When one leg of our toy robot swings forward, the other must swing back by the same angle. A small rocker between the two hip levers does this. Datum: the rocker's axis, which runs front to rear, at the middle plane of the levers' forks.

It turns on a 4 mm acetal peg with a shoulder 3.75 mm ahead of the datum plane; a rib stands 1.5 mm behind the plane. On each side a fork opens to the rear, 3.55 mm wide and 2.4 mm thick, centred 10.4 mm from the axis. The forks move up and down in opposition by 1.9 mm, and tilt by ±10° about a crosswise axis 10.8 mm ahead of the plane.

If a child forces both legs the same way, each fork pushes with 31 N. One rocker per robot, 200,000 a year.

The forks tilt one way while the rocker tilts another, so flat ends would bind. Each arm ends in a 3.4 mm ball, which leaves 0.15 mm in the fork at any angle.

The arms are 2.4 mm thick and taper from the eye to the ball, to keep the stress even. With 31 N on a ball, the arm sees about 23 MPa beside the ball, 27 halfway along and 25 beside the eye. Acetal carries that and slides well in the forks.

The eye is 6.3 mm across with a 4.15 mm bore. A hub reaches 3.6 mm forward, to within 0.15 mm of the peg's shoulder, so the rocker has 4.8 mm of bearing and does not wobble. Its back face lies 0.3 mm from the rib.

It is injection moulded and parted through the middle of the balls, so both halves of each ball leave the mould freely.

The part in FreeCAD (millimetres):

```python
"""Rocker, drawn with its axis along Z: +Z is the robot's rear, X runs across it, and Z = 0 is the datum plane."""

import math
import FreeCAD as App
import Part
from FreeCAD import Vector

UP = Vector(0, 0, 1)
PLAY = 0.15
LEVER_X = 9.2
LEVER_T = 2.4
ROCKER_T = 2.4
ROCKER_BALL = 3.4
ROCKER_PEG = 4
ROCKER_EYE = 6.3
ROCKER_HUB = 3.6
ROCKER_REACH = LEVER_X + LEVER_T / 2


def tan(degrees):
    return math.tan(math.radians(degrees))


def spot(pull, u, v, w=0):
    """The point w along the pull from (u, v) on the seam."""
    return (Vector(u, 0, v) if pull.y else Vector(0, u, v) if pull.x else Vector(u, v, 0)) + pull * w


def rod(pull, u, v, d, start, end, draft=0.0):
    """A pin, boss or hole along the pull, d across at its start, widening by draft."""
    base, axis, length = spot(pull, u, v, start), pull * math.copysign(1, end - start), abs(end - start)
    return Part.makeCone(d / 2, d / 2 + length * tan(draft), length, base, axis) if draft else Part.makeCylinder(d / 2, length, base, axis)


reach, r = ROCKER_REACH, ROCKER_EYE / 2
points = [(reach, -0.85), (reach, 0.85), (0, r - 0.1), (-reach, 0.85), (-reach, -0.85), (0, 0.1 - r)]
outline = Part.makePolygon([Vector(x, y, -ROCKER_T / 2) for x, y in points + points[:1]])
arms = Part.Face(outline).extrude(UP * ROCKER_T)
eye = rod(UP, 0, 0, ROCKER_EYE, -ROCKER_T / 2, ROCKER_T / 2)
rocker = arms.fuse(eye).removeSplitter()
rocker = rocker.fuse(rod(UP, 0, 0, ROCKER_EYE - 0.1, 0, -ROCKER_HUB, -0.55))
for x in (reach, -reach):
    rocker = rocker.fuse(Part.makeSphere(ROCKER_BALL / 2, Vector(x, 0, 0)))
rocker = rocker.cut(rod(UP, 0, 0, ROCKER_PEG + PLAY, -ROCKER_HUB - 1, ROCKER_T / 2 + 1))

result = rocker.removeSplitter()
Part.show(result)
```
